A post that holds a propeller guard above the base plate of a small quadcopter, three to each guard.
- Plate top to guard underside: 35 mm.
- Below: a 3 mm plate with a 3.4 mm hole, and an M3 x 10 screw from underneath.
- Above: a 7 mm thick guard with a 3.6 mm hole in a lug 10 mm across, and an M3 x 12 screw from the top.
- The post's axis is 83.5 mm from the rotor axis; the blade tips sweep at 76.2 mm.
- Worst load: a hand's 90 N, all on one post.
- Screws go in and out for some 40 courses.
- Every gram counts in flight. 1,200 a year.

The screws are undone for every course, so the threads are cut in metal. 6061-T6 is enough: beside the thread the section is π/4 x (6² - 3²) = 21 mm², and 90 N gives 4 MPa. Steel would weigh three times as much, twelve times over.

The post is a 6 mm bright bar cut to 35 mm, so only the ends are machined: faced, drilled and tapped in a collet. At this diameter the blade tips pass 83.5 - 3 - 76.2 = 4.3 mm away.

Both ends have 8 mm of M3 thread. The lower screw enters by 7 mm and the upper by 5 mm, so neither bottoms before it clamps. The drill goes 10.5 mm deep to give the tap room. Both ends are alike, and a student can't fit the post upside down.

CAD program (CadQuery, mm):

```python
"""Standoff."""

import math
import cadquery as cq

M3_TAP_DRILL = 2.5
POST_D, POST_H, POST_THREAD, POST_DRILLED = 6, 35, 8, 10.5


def drill_point(d):
    return d / 2 / math.tan(math.radians(59))


post = cq.Workplane("XY").circle(POST_D / 2).extrude(POST_H).edges("%CIRCLE").chamfer(0.3)

hole = (
    cq.Workplane("XZ")
    .polyline([
        (0, 0),
        (1.7, 0),
        (1.5, 0.2),
        (1.5, POST_THREAD),
        (M3_TAP_DRILL / 2, POST_THREAD),
        (M3_TAP_DRILL / 2, POST_DRILLED),
        (0, POST_DRILLED + drill_point(M3_TAP_DRILL)),
    ])
    .close()
    .revolve(360, (0, 0, 0), (0, 1, 0))
)

result = post.cut(hole).cut(hole.mirror("XY", (0, 0, POST_H / 2)))
```
